Between the last joint of an assistive arm and its gripper sits this short tube. Heights are from the joint's split, along its axis.

- Joint side: an aluminium socket, 64.4 mm across from height 9 to 19. It has a groove 0.5 mm deep from 15 to 16.6, and seven slots 4.2 mm wide in its last 2 mm, every 30° from 90° to 270°, counted from the joint's pin. The pieces must stay together even if an adhesive fails.
- A 73 mm rubber ring ends just below height 9.
- The joint's electronics reach height 34, within 54 mm across. Two of their leads run up beside them, within 59 mm across.
- Gripper side: a shell with a 62.2 mm bore from 42 to 50, held by eight radial M2.5 screws at height 46, every 45°, one of them in line with the joint's pin. It comes off for service.
- A motor and leads reach down inside, within 26.5 mm of the axis.
- Peak torque 19 N m; 60 a year.

Loads are small for this diameter, so sintered PA12 will do, and it forms the locking details at no extra cost.

The tube is 68 mm outside with a 3 mm wall. At the joint end it opens to 64.6 mm over the socket. Bonded there, the 6 mm of lap before the groove carry 19 N m at about 0.5 MPa. A small bead snaps into the socket's groove, and seven keys, 4 mm wide, stand in its slots. If the bond lets go, the bead still holds against pull and the keys against twist. No key lies on the pin's side, so the socket enters one way only.

At the gripper end a 61.8 mm spigot, from height 41.8 to 50, slides into the shell. Its bore is 54.2 mm, which passes motor and leads and leaves a 3.8 mm wall for heat-set threaded inserts in eight 3.5 mm holes. Screws in metal threads survive repeated opening; threads in nylon would wear. Each takes about 77 N at peak torque.

The part in CadQuery (millimetres):

```python
"""Gripper collar."""

import cadquery as cq

RING_HALF = 9  # half the gap between two shells, which a joint ring fills
SMALL_LINK = 68
SHELL_WALL = 3
SMALL_D = 62
EDGE = 0.3  # lead-in on every turned edge, and the break of a milled one
SOCKET_END = 19
LAP_GROOVE, LAP_BEAD, LAP_KEY = (15, 16.6), 0.35, (4, 2)  # behind the bond of a socket: its groove (from, to), the shell's bead in it, and the keys' width and height
LAP = SMALL_D + 2.4
SHOULDER = SMALL_D - 1.2
COLLAR_TOP = 42
COLLAR_SPIGOT = 50
COLLAR_ROW = 46
KEY_ANGLES = range(-90, 91, 30)  # none on the side of the pin, so that a socket goes in one way only

link, bore = SMALL_LINK / 2, SMALL_LINK / 2 - SHELL_WALL
spigot = SMALL_LINK - 2 * SHELL_WALL - 0.2
spigot_bore = spigot / 2 - 3.8

collar = (
    cq.Workplane("XZ")
    .polyline([
        (link, RING_HALF), (link, COLLAR_TOP - 0.2),
        (spigot / 2, COLLAR_TOP - 0.2), (spigot / 2, COLLAR_SPIGOT),
        (spigot_bore, COLLAR_SPIGOT), (spigot_bore, COLLAR_TOP - 2),
        (bore, COLLAR_TOP - 2), (bore, RING_HALF),
    ])
    .close()
    .revolve(360, (0, 0, 0), (0, 1, 0))
)
turned_edges = (
    cq.selectors.RadiusNthSelector(0)
    + cq.selectors.RadiusNthSelector(-1)
    + cq.selectors.StringSyntaxSelector(">Z")
)
collar = collar.edges(turned_edges).chamfer(EDGE)

# The room for a socket's lap, with a lead-in. A bead snaps into its groove and keys stand in its slots, so that it holds even if the bond fails
r, tip, (low, high) = LAP / 2 + 0.1, LAP / 2 - LAP_BEAD, LAP_GROOVE
lap = (
    cq.Workplane("XZ")
    .polyline([
        (0, RING_HALF - 1), (r + 0.4, RING_HALF - 1), (r + 0.4, RING_HALF), (r, RING_HALF + 0.4),
        (r, low), (tip, low + 0.8), (tip, high - 0.1), (r, high - 0.1),
        (r, SOCKET_END + 0.3), (r - 3, SOCKET_END + 3.3), (0, SOCKET_END + 3.3),
    ])
    .close()
    .revolve(360, (0, 0, 0), (0, 1, 0))
)
collar = collar.cut(lap)

key = (
    cq.Workplane("XY")
    .box(r + 0.5 - SHOULDER / 2, LAP_KEY[0], LAP_KEY[1] + 1.5, centered=(False, True, False))
    .translate((SHOULDER / 2 + 0.1, 0, SOCKET_END - LAP_KEY[1] + 0.2))
)
for angle in KEY_ANGLES:
    collar = collar.union(key.rotate((0, 0, 0), (0, 0, 1), angle))

hole = cq.Workplane("YZ", origin=(spigot / 2 - 5, 0, COLLAR_ROW)).circle(3.5 / 2).extrude(5.5)
for k in range(8):
    collar = collar.cut(hole.rotate((0, 0, 0), (0, 0, 1), 360 * k / 8))

result = collar
```
